A greeting robot gestures with its arms, and this is the end of the left one. It should look like a relaxed human hand, hanging down with its fingers together. It holds nothing.

Datum: the wrist's lower face, on its axis; z up, x away from the robot's body, y to the back.

- The wrist ring above is 62 mm wide. A 36 mm spigot, 5 mm long, stands out of its lower face and locates the hand.
- A separate thumb, made to fit the palm's surface, joins the front edge around y -46, from 9 to 104 below the datum.
- The robot's flank lies about 55 mm from the axis, toward -x.
- The arm presses with 20 N at the fingertip at most.
- Children will touch it: no sharp edges, light weight.
- Painted white; 100 a year.

A free shape with four different fingers, a hundred times a year, suits printing from nylon powder: no tool, no draft, no parting line. PA12 is tough enough for children's hands, and can be filled, sanded and painted.

The palm is a hollow shell with 2 mm walls, which keeps the end of the arm light. Its top has a 36.4 mm hole, 0.2 mm wider all round than the spigot to leave room for glue. Loose powder leaves through the same hole before the hand is glued on.

The fingers are solid, since hollow ones would trap powder. They are 34 to 50 mm long, sit 18 mm apart so that they almost touch, and curl a little toward the body. With 20 N at the tip of the longest, its root sees only about 1.5 MPa. The whole hand hangs 138 mm below the wrist, with a palm about 85 mm across.

The palm ends in a flat face, 88 mm below the wrist, and its rim stands out 2 to 8 mm round the roots of the fingers. With no radius it would be too sharp for children, so it is rounded by 2 mm. Where the thumb crosses this rim, its glue fills the gap of up to 0.8 mm that the rounding leaves.

CAD program (FreeCAD, mm):

```python
"""Left hand. The origin lies on the shoulder's axis, so the brief's datum is at x 10, z -544; the axes point the same way."""

import FreeCAD as App
import Part
from FreeCAD import Vector

WRIST_Z = (-544, -526)
WRIST_X = 10
WRIST_SPIGOT_D = 36
PALM_ROWS = [(-632, 6, 38, 40), (-618, -2, 41, 44), (-595, -10, 42, 42), (-568, -11, 39, 32), (-552, -13, 34, 24), (-544, -13, 33, 23)]
PALM_EDGE_R = 2  # of the rim round the finger roots
FINGERS = [(-27, 42), (-9, 50), (9, 46), (27, 34)]  # place across the hand, length
SLEEVE_WALL = 2
SLEEVE_SECTION = [(1, -0.55), (1, 0), (1, 0.55), (0.6, 1), (0, 1), (-0.6, 1), (-1, 0.55), (-1, 0), (-1, -0.55), (-0.6, -1), (0, -1), (0.6, -1)]


def spline(rows, t):
    """The row at t (0 to 1) on the cubic B-spline that the rows control."""
    n = len(rows) - 3
    k = min(max(int(t * n), 0), n - 1)
    knots = [0, 0, 0, *range(n + 1), n, n, n]
    d = list(rows[k:k + 4])
    for level in (1, 2, 3):
        for j in range(3, level - 1, -1):
            a = (t * n - knots[j + k]) / (knots[j + k + 4 - level] - knots[j + k])
            d[j] = [(1 - a) * p + a * q for p, q in zip(d[j - 1], d[j])]
    return d[3]


def loop(points, u):
    """The point at u (0 to 1) on the closed B-spline that the points control."""
    k, f = divmod(u * len(points), 1)
    weights = ((1 - f) ** 3, 3 * f ** 3 - 6 * f * f + 4, -3 * f ** 3 + 3 * f * f + 3 * f + 1, f ** 3)
    return [sum(w * points[(int(k) + i - 1) % len(points)][c] for i, w in enumerate(weights)) / 6 for c in (0, 1)]


def on_skin(point, u, t, inset=0.0):
    """The place on a skin, or inset under it."""
    if not inset:
        return point(u, t)
    step = 1e-4
    normal = (point(u + step, t) - point(u - step, t)).cross(point(u, t + step) - point(u, t - step)).normalize()
    return point(u, t) - normal * inset


def loft_skin(point, inset, around, along):
    """The solid inside a skin that rises along z, lofted through its rings."""
    rings = []
    for i in range(along + 1):
        ring = [on_skin(point, k / around, i / along, inset) for k in range(around)]
        if i in (0, along):
            level = sum(p.z for p in ring) / len(ring)
            ring = [Vector(p.x, p.y, level) for p in ring]
        curve = Part.BSplineCurve()
        curve.interpolate(Points=ring, PeriodicFlag=True, Parameters=[float(k) for k in range(around + 1)])
        rings.append(Part.Wire([curve.toShape()]))
    return Part.makeLoft(rings, True, False, False, 8)


def sleeve(rows, inset=0.0):
    """A limb as a solid along z, through rows of height, inner side, outer side and half depth."""
    def point(u, t):
        z, inner, outer, depth = spline(rows, t)
        x, y = loop(SLEEVE_SECTION, u)
        return Vector((inner + outer) / 2 + x * (outer - inner) / 2, y * depth, z)
    return loft_skin(point, inset, 2 * len(SLEEVE_SECTION), 4 * (len(rows) - 3))


def palm():
    """The palm as a solid, which draws in at its lower end to round the rim."""
    def point(u, t):
        z, inner, outer, depth = spline(PALM_ROWS, max(t, 0) ** 2)  # sets the rings closer together toward the rim, and stops there
        below = max(PALM_ROWS[0][0] + PALM_EDGE_R - z, 0)  # the upper end of the rounding
        drawn = PALM_EDGE_R - (PALM_EDGE_R ** 2 - below ** 2) ** 0.5
        x, y = loop(SLEEVE_SECTION, u)
        return Vector((inner + outer) / 2 + x * ((outer - inner) / 2 - drawn), y * (depth - drawn), z)
    return loft_skin(point, 0, 2 * len(SLEEVE_SECTION), 8 * (len(PALM_ROWS) - 3))


def finger(length):
    """Hangs from the knuckles, and curls a little toward the body."""
    top = PALM_ROWS[0][0]
    return sleeve([(top - length, 14, 20, 3), (top - length + 3, 9, 24, 7.5), (top - length + 14, 12, 29, 8.5), (top - length / 2, 16, 34, 9),
                   (top, 14, 33, 8.5), (top + 6, 14, 31, 8)])


def make_left_hand():
    floor = PALM_ROWS[0][0] + 8
    ceiling = WRIST_Z[0] - SLEEVE_WALL
    room = sleeve(PALM_ROWS, SLEEVE_WALL).common(Part.makeBox(120, 120, ceiling - floor, Vector(-60, -60, floor)))
    hand = palm()
    for y, length in FINGERS:
        hand = hand.fuse(finger(length).translated(Vector(0, y, 0)))
    hand = hand.cut(room)
    return hand.cut(Part.makeCylinder((WRIST_SPIGOT_D + 0.4) / 2, 4, Vector(WRIST_X, 0, WRIST_Z[0] - 4)))


result = make_left_hand()
Part.show(result)
```
